- Holds one end of an upright roller, 76 in diameter and 21 kg with its axle, that backs glass panes against a grinding force of 80 N.
- Datum: the roller's axis and the shoulder of its axle. The axle's end is 14 in diameter and 5 long.
- Level tubes left and right end 50 short of the axis. Their rear faces lie 61 behind it, with M5 threads 75 either side.
- Wall panels left and right end 45 short of the axis. Their front faces lie 17 behind it, and they reach down past the lower shoulder.
- At the roller's lower end the tubes' centres are 133 above the shoulder. At the upper end they are 25 below the other shoulder.
- Suction cups pass 9 below the lower shoulder.
- The lower end carries the roller's weight.
- Needed: 80 a year, for a dusty hall.

One bracket can serve both ends if it has two rows of holes: 25 and 133 from the shelf. The upper one is simply turned over.

It is laser-cut from 5 mm S235 and folded once. The shelf is as thick as the axle's end is long, so nothing projects below it and the cups clear by 4. A 14.3 hole takes the axle.

At the lower end 203 N acts 61 from the upright. On a shelf 80 wide that gives 37 MPa and, with the upright's own bending, about 0.4 mm of sag. The grinding force runs in the plane of the shelf, where it is stiffest, but it bends the upright flatwise, 133 below its screws. With all 80 N at that end, the upright's neck sees 41 MPa and the force moves the roller's end back by about 0.2 mm.

The upright is 180 wide to reach the threads on both tubes, and so ties their ends together. Its wings start 12 above the shelf, so only the 80 wide neck is bent. Zinc plating protects the plain sheet.

The part in FreeCAD (millimetres):

```python
"""Roller bracket. Joins the two tubes and holds one end of the roller; a row of holes for the top, one for the bottom.

Drawn as it stands at the lower end: Z starts at the axle's shoulder, Y at the roller's front, 38 ahead of its axis."""

import math

import FreeCAD as App
import Part
from FreeCAD import Vector

SIDES = (-1, 1)
WALL_RAIL = (40, 40, 5)
PANEL_N = 55
PANEL_T = 4
RAIL_N = PANEL_N + PANEL_T + WALL_RAIL[0] / 2
RAIL_BACK = RAIL_N + WALL_RAIL[0] / 2
RAIL_V = (190, 700, 1280, 1920, 2540)
ROLLER_D, ROLLER_V, ROLLER_SCREW_X, ROLLER_BRACKET_T = 76, (57, 2565), 75, 5
CLEAR = {3: 3.4, 4: 4.5, 5: 5.5, 6: 6.6, 8: 9, 10: 11, 12: 13.5}
RIGHT, BACK, DOWN = Vector(1, 0, 0), Vector(0, 1, 0), Vector(0, 0, -1)


def block(x0, x1, y0, y1, z0, z1):
    return Part.makeBox(x1 - x0, y1 - y0, z1 - z0, Vector(x0, y0, z0))


def drill(d, depth, way, *points):
    return [Part.makeCylinder(d / 2, depth, Vector(*p), way) for p in points]


def fold(line, t, r, length):
    """A folded sheet along X, drawn in Y and Z."""
    (y0, z0), (y1, _), (_, z1) = line
    x = -length / 2
    yc, zc = y1 - t - r, z0 + t + r  # centre of the bend

    def bend(radius):
        k = radius * math.sqrt(0.5)
        return Part.Arc(Vector(x, yc, zc - radius), Vector(x, yc + k, zc - k), Vector(x, yc + radius, zc)).toShape()

    edges = [
        Part.makeLine(Vector(x, y0, z0), Vector(x, yc, z0)),
        bend(r + t),
        Part.makeLine(Vector(x, y1, zc), Vector(x, y1, z1)),
        Part.makeLine(Vector(x, y1, z1), Vector(x, y1 - t, z1)),
        Part.makeLine(Vector(x, y1 - t, z1), Vector(x, y1 - t, zc)),
        bend(r),
        Part.makeLine(Vector(x, yc, z0 + t), Vector(x, y0, z0 + t)),
        Part.makeLine(Vector(x, y0, z0 + t), Vector(x, y0, z0)),
    ]
    return Part.Face(Part.Wire(edges)).extrude(RIGHT * length)


ROLLER_ROWS = (ROLLER_V[1] - RAIL_V[-1], RAIL_V[0] - ROLLER_V[0])

t, back = ROLLER_BRACKET_T, RAIL_BACK
bracket = fold(((18, -t), (back + t, -t), (back + t, ROLLER_ROWS[1] + 15)), t, t, 2 * ROLLER_SCREW_X + 30)
for s in SIDES:
    bracket = bracket.cut(block(s * 90 - 50, s * 90 + 50, 0, back + t, -t, 12))
holes = drill(14.3, t, DOWN, (0, ROLLER_D / 2, 0))
holes += drill(CLEAR[5], t, BACK, *[(s * ROLLER_SCREW_X, back, z) for s in SIDES for z in ROLLER_ROWS])
bracket = bracket.cut(holes)

result = bracket.removeSplitter()
Part.show(result)
```
